- Seals a suction blower's inlet to the neck of the tank below it.
- Datum: the neck's flat sealing face.
- Neck: the face reaches 79 mm in diameter. A collar of 53.8 mm stands 2.7 mm up inside it.
- Blower: a flat ring, 44 to 80 mm in diameter, 4.2 mm above the face.
- The blower stands on three rubber mounts and shakes a little; it must not pass its vibration on through the seal.
- Vacuum inside: up to 0.15 bar. Damp air.
- The blower is lowered straight on, and comes off for service.
- One per machine, 150 a year.

A hard gasket would bridge the rubber mounts and carry the blower's hum into the tank. Soft closed-cell foam, such as EPDM, seals with little force and follows the movement; open-cell foam would let air through and soak up the damp. I start with 6 mm, which the 4.2 mm gap squeezes by 30%. That leaves some pressure when the blower lifts a little.

The bore is 54 mm, so the ring drops over the 53.8 mm collar. The collar centres it during assembly and keeps the vacuum from drawing it inward. Outside it measures 78 mm, just within both faces, which makes the sealing band 12 mm wide.

A plain ring is cut from sheet with a simple knife, and that costs little even at 150 a year. It isn't glued, so it can be replaced whenever the blower is off.

The part in FreeCAD (millimetres):

```python
"""Blower gasket."""

import FreeCAD as App
import Part
from FreeCAD import Vector

GASKET_THICK = 6

outer = Part.makeCylinder(78 / 2, GASKET_THICK)
bore = Part.makeCylinder(54 / 2, GASKET_THICK + 2, Vector(0, 0, -1))

result = outer.cut(bore)
Part.show(result)
```
